- Closes the rear of a battery drawer and carries its blind-mating connector.
- Datum, mm: middle of the panel's outer face; x to the right seen from the drawer's front, z up, depth inward.
- Fits a channel 200.08 wide inside, between a floor and a lid 114.58 apart; the lid goes on after the panel and comes off before it. M3 countersunk screws come through the channel's walls at depth 7, z -25.5 and 30.5.
- Connector centre at x -61, z 0. Its body passes the panel 34 wide and shifts 1.25 each way. Two fixed screws, heads 13 in diameter, lie at z ±40.2 and are driven from outside.
- Two brackets are welded on the inner face. Each has two locating holes of 2.3; together they form a 50 square round the connector's centre.
- Mating pushes the connector inward with up to 60 N.
- It comes off for service. 3,000 a year.

A flat sheet would leave the screws nothing to bite on, so the panel is a shallow pan with four flanges 14 deep. It is punched and folded from 1.21 galvanised steel. The side flanges carry extruded, tapped M3 collars with 2.4 of thread, and the panel is 199.88 wide, 0.1 clear on each side. Its height is the full 114.58, with no clearance under the lid, so it slides in and out only while the lid is off.

The window follows from the connector. Its width must pass 34 + 2 x 1.25 = 36.5, and I make it 36.6. The screw heads reach 46.7 from the centre; a window 97 high clears them by 1.8 and lets a driver in.

Four half-sheared pegs, 2 in diameter, stand inward on the 50 square and hold the brackets in place for spot welding. Mating pulls the bracket feet away from the panel, the weaker way for a spot weld, but 60 N shared by two brackets is little.

CAD program (OpenSCAD, mm):

```openscad
// Rear panel.

$fn = 96;

T = 1.21;  // galvanised sheet
R = 1.0;   // inner bend radius
BEND = T + R;
W = 202.5;
H = 117;
L = 596;
INNER_W = W - 2 * T;
INNER_H = H - 2 * T;
FIT = 0.1;  // a side, between folded pieces that are screwed together
REAR_SCREW_Y = L - 7;
REAR_SCREW_Z = [33, 89];
COLLAR_H = 1.2;  // extruded and tapped
PEG_D = 2;
PEG_H = 0.6;
REAR_FLANGE = 14;
PLUG_X = -61;
WINDOW_W = 36.6;
WINDOW_H = 97;
WINDOW_R = 5;
BRACKET_PEGS = 50;  // square pattern

PAN_Z = INNER_H / 2 - BEND;
REAR_X = INNER_W / 2 - FIT;

eps = 0.01;

// Sheet bent into a channel along z, with its back on y = 0 and flanges toward -y.
module folded(width, flange, length) {
    module core()
        translate([-width / 2 + BEND, -2 * flange])
            square([width - 2 * BEND, 2 * flange - BEND]);

    linear_extrude(length, center = true)
        intersection() {
            difference() {
                offset(r = BEND) core();
                offset(r = R) core();
            }
            translate([-width / 2 - 1, -flange])
                square([width + 2, flange + 1]);
        }
}

module pan() {
    folded(2 * REAR_X, REAR_FLANGE, 2 * PAN_Z);
    rotate([0, 90, 0])
        folded(INNER_H, REAR_FLANGE, 2 * (REAR_X - BEND));
}

// Places on the outer faces, with z pointing out of the sheet.
module at_rear_screws()
    for (side = [-1, 1], z = REAR_SCREW_Z)
        translate([side * REAR_X, REAR_SCREW_Y - L, z - H / 2])
            rotate([0, side * 90, 0])
                children();

module at_bracket_pegs()
    for (i = [-1, 1], j = [-1, 1])
        translate([PLUG_X + i * BRACKET_PEGS / 2, 0, j * BRACKET_PEGS / 2])
            rotate([-90, 0, 0])
                children();

module m3_collar()
    translate([0, 0, -T - COLLAR_H])
        cylinder(h = COLLAR_H + eps, d = 3 + T);

module m3_bore()
    translate([0, 0, -T - COLLAR_H - eps])
        cylinder(h = T + COLLAR_H + 2 * eps, d = 3);

module half_shear_peg()
    translate([0, 0, -T - PEG_H])
        cylinder(h = PEG_H + eps, d = PEG_D);

module half_shear_dimple()
    translate([0, 0, -PEG_H])
        cylinder(h = PEG_H + eps, d = PEG_D);

module window()
    translate([PLUG_X, eps, 0])
        rotate([90, 0, 0])
            linear_extrude(T + 2 * eps)
                offset(r = WINDOW_R)
                    square([WINDOW_W - 2 * WINDOW_R, WINDOW_H - 2 * WINDOW_R], center = true);

difference() {
    union() {
        pan();
        at_rear_screws() m3_collar();
        at_bracket_pegs() half_shear_peg();
    }
    at_rear_screws() m3_bore();
    window();
    at_bracket_pegs() half_shear_dimple();
}
```
